Three lamps on the front of a 12 kV cubicle show whether its cables are live. This housing holds their lenses and circuit board in the front panel, and goes in from the front without tools.

All sizes are from the middle of the panel's cut-out and the panel's front face. The cut-out is 66.6 wide and 28.6 high, in 2 mm steel that paint may bring to 2.4. A steel plate stands 39 behind the face.

The lenses sit 16 apart in a row. Each is 7.8 x 17.8 and 3 long, with a flange of 10 x 20 x 1 that lies just behind the face and is glued to the housing, so that the lens cannot be pushed in. The board is 61 x 23; its front must lie 12 behind the face. It has holes for 2.2 tapping screws at 26.5 to the left and right.

The board's leads may carry 90 V. Indoors, IP3X. Yearly number: 800.

Snapping in from the front calls for springs moulded on, so the housing is injection moulded. The ABS is a V0 grade because it encloses a live board.

A bezel of 72 x 34 laps the cut-out by 2.7 mm all round. The body behind it is 66 x 28, 22 deep and open at the rear, where the board goes in with about 0.5 mm to each side.

At both ends a hairpin spring, 8 wide, catches behind the panel by 0.6 mm, even behind a painted sheet of 2.4. The bezel has an opening over each hook, through which the mould forms the hook's underside without a slide.

Three windows of 8 x 18 take the lenses. The bezel is 2.5 thick, so the lenses stand 0.5 proud, and their flanges cannot be pushed out through it. Two bosses 12 long set the board's distance, with 1.8 mm holes in which the 2.2 screws cut their thread.

The part in FreeCAD (millimetres):

```python
"""Lamp housing."""

from math import radians, tan
import FreeCAD as App
import Part
from FreeCAD import Vector


def either(middle, half):
    return middle - half, middle + half


DRAFT, BLEND, ROOT_BLEND = 1, 0.5, 0.4  # of mouldings
LAMP_BEZEL = (72, 34)
LAMP_BODY = (66, 28)
LAMP_DEPTH = 22
LAMP_PITCH = 16
LAMP_BOSS_U = 26.5
LAMP_BOSS_L = 12
LAMP_BEZEL_T = 2.5
LAMP_WINGS = (LAMP_BODY[0] / 2, 8, (0, 180))
WING = [(-4.4, 0), (-4.1, -12), (-0.4, -12), (0.9, -3), (0.9, -2.5), (-0.4, -2.3), (-1.4, -10.5), (-2.5, -10.5), (-2.7, 0)]  # from the wall's outside; it catches a coated sheet of up to 2.4
WING_WINDOW = (WING[-1][0], 1.3)
UP = Vector(0, 0, 1)


def inset(root, tip, draft=DRAFT):
    return abs(tip - root) * tan(radians(draft))


def wedge(us, vs, radius, root, tip):
    """A rounded block that narrows from root to tip."""
    d = inset(root, tip)
    return Part.makeLoft([
        pane(us, vs, radius, root),
        pane((us[0] + d, us[1] - d), (vs[0] + d, vs[1] - d), radius - d, tip),
    ], True, True)


def cove(piece, z, radius):
    """Blends the wall into the flange's face at this height."""
    edges = [
        e for e in piece.Edges
        if abs(e.CenterOfMass.z - z) < 1e-4
        and abs(e.CenterOfMass.x) < LAMP_BODY[0] / 2 + 0.1
        and abs(e.CenterOfMass.y) < LAMP_BODY[1] / 2 + 0.1
    ]
    return piece.makeFillet(radius, edges)


def pane(us, vs, radius, z=0):
    """The outline of a rounded rectangle."""
    (u0, u1), (v0, v1), r = us, vs, radius
    return Part.Wire([
        Part.makeLine(Vector(u1, v0 + r, z), Vector(u1, v1 - r, z)),
        Part.makeCircle(r, Vector(u1 - r, v1 - r, z), UP, 0, 90),
        Part.makeLine(Vector(u1 - r, v1, z), Vector(u0 + r, v1, z)),
        Part.makeCircle(r, Vector(u0 + r, v1 - r, z), UP, 90, 180),
        Part.makeLine(Vector(u0, v1 - r, z), Vector(u0, v0 + r, z)),
        Part.makeCircle(r, Vector(u0 + r, v0 + r, z), UP, 180, 270),
        Part.makeLine(Vector(u0 + r, v0, z), Vector(u1 - r, v0, z)),
        Part.makeCircle(r, Vector(u1 - r, v0 + r, z), UP, 270, 360),
    ])


def stadium(start, end, width, z):
    """The outline of a round-ended bar along x."""
    r = width / 2
    return Part.Wire([
        Part.makeCircle(r, Vector(end, 0, z), UP, -90, 90),
        Part.makeLine(Vector(end, r, z), Vector(start, r, z)),
        Part.makeCircle(r, Vector(start, 0, z), UP, 90, 270),
        Part.makeLine(Vector(start, -r, z), Vector(end, -r, z)),
    ])


def wing(section, reach, width):
    """A section at a wall's outside, between drafted flanks."""
    flanks = wedge((0, 2 * reach), either(0, width / 2), 1, 0, -LAMP_DEPTH)
    points = [Vector(reach + u, -width, v) for u, v in section]
    profile = Part.Face(Part.makePolygon(points + points[:1]))
    return flanks.common(profile.extrude(Vector(0, 2 * width, 0)))


def snap_wings(piece, reach, width, angles, flange):
    """Hairpin springs that catch behind a sheet, each in a gap of the wall and under its moulding window."""
    gap = wedge(either(reach, 4), either(0, width / 2 + 2), 1, -LAMP_DEPTH, 0)
    spring = wing(WING, reach, width)
    window = Part.makeBox(WING_WINDOW[1] - WING_WINDOW[0], width, flange,
                          Vector(reach + WING_WINDOW[0], -width / 2, 0))
    for angle in angles:
        gap_at, spring_at, window_at = [s.rotated(Vector(0, 0, 0), UP, angle) for s in (gap, spring, window)]
        piece = piece.cut(gap_at).removeSplitter()
        piece = piece.fuse(spring_at).removeSplitter()
        piece = piece.cut(window_at)
    return piece


def lamp_places():
    return -LAMP_PITCH, 0, LAMP_PITCH


def lamp_bosses():
    return either(0, LAMP_BOSS_U)


bezel = Part.Face(pane(either(0, LAMP_BEZEL[0] / 2), either(0, LAMP_BEZEL[1] / 2), 2))
housing = bezel.extrude(Vector(0, 0, LAMP_BEZEL_T))
body = wedge(either(0, LAMP_BODY[0] / 2), either(0, LAMP_BODY[1] / 2), 2.5, 0, -LAMP_DEPTH)
housing = housing.fuse(body).removeSplitter()
housing = cove(housing, 0, ROOT_BLEND)

inner = [s - 3.6 for s in LAMP_BODY]
pocket = wedge(either(0, inner[0] / 2), either(0, inner[1] / 2), 1, -LAMP_DEPTH, 0)
pocket = pocket.makeFillet(BLEND, [e for e in pocket.Edges if abs(e.CenterOfMass.z) < 1e-4])
housing = housing.cut(pocket)

housing = snap_wings(housing, *LAMP_WINGS, LAMP_BEZEL_T)

for x in lamp_bosses():
    start, end = sorted((x, 1.04 * x))
    boss = Part.makeLoft([
        stadium(start, end, 4.2, 0),
        stadium(start, end, 4.2 - 2 * inset(0, -LAMP_BOSS_L), -LAMP_BOSS_L),
    ], True, True)
    housing = housing.fuse(boss).removeSplitter()
for x in lamp_bosses():
    hole = Part.makeCone(1.8 / 2, 1.8 / 2 - inset(-LAMP_BOSS_L, -1, 0.6), LAMP_BOSS_L - 1,
                         Vector(x, 0, -LAMP_BOSS_L))
    housing = housing.cut(hole)
for x in lamp_places():
    opening = Part.Face(pane(either(x, 8 / 2), either(0, 18 / 2), 3))
    housing = housing.cut(opening.extrude(Vector(0, 0, LAMP_BEZEL_T)))

result = housing.removeSplitter()
Part.show(result)
```
